- Gives a gloved finger, up to 25 mm thick, a hold on the end of a stainless steel lever, to pull it open.
- Mates with a 4.4 mm round eye through a web 3.4 mm thick; the eye's centre is the datum. The lever's back lies 6.3 mm outward of it. The part must swing freely there and not come off.
- Also carries a parked wire clip, whose loop is 6.8 mm inside.
- Pull: up to 100 N, outward from the eye.
- Lives outdoors, in rain and splashes of fertiliser.
- Fitted after the lever is mounted, without welding.
- Two go on each cap: 100,000 a year.

Fitting it to a closed eye without welding suggests a split ring, wound in like a key ring. Spring steel wire opens for that and closes again.

The wire is 2 mm thick and coiled to 31 mm inside. When it is pulled outward, the lever's back takes up nearly 5 mm of that. About 26 mm is left, which is 1 mm more than the thickest gloved finger. A coil of 27.6 mm inside would leave about 23 mm, which is 2 mm short. There are 1.75 turns, so the ends overlap by three quarters of the circle and the ring can't slip off by chance. The turns lie 2.05 mm apart, centre to centre. Side by side they measure 4.05 mm, which passes the 4.4 mm eye and the clip's loop with room to swing.

The ring is coiled, cut and tumbled, then zinc plated with a yellow passivate against rain. Baking after plating drives out hydrogen, which would make spring wire brittle. The coil's shape at 100 N and the zinc's life in fertiliser have to be tested.

The model, in CadQuery:

```python
"""Pull ring. The origin lies on the coil's axis, which is z, and not at the eye's centre."""

import math

import cadquery as cq

RING_R, RING_WIRE, RING_PITCH, RING_TURNS = 16.5, 2, 2.05, 1.75  # 31 inside, for a gloved finger beside the lever's back

coil = cq.Wire.makeHelix(RING_PITCH, RING_PITCH * RING_TURNS, RING_R)

start = cq.Plane(
    origin=(RING_R, 0, 0),
    xDir=(1, 0, 0),
    normal=(0, 2 * math.pi * RING_R, RING_PITCH),
)

result = cq.Workplane(start).circle(RING_WIRE / 2).sweep(coil, isFrenet=True)
```
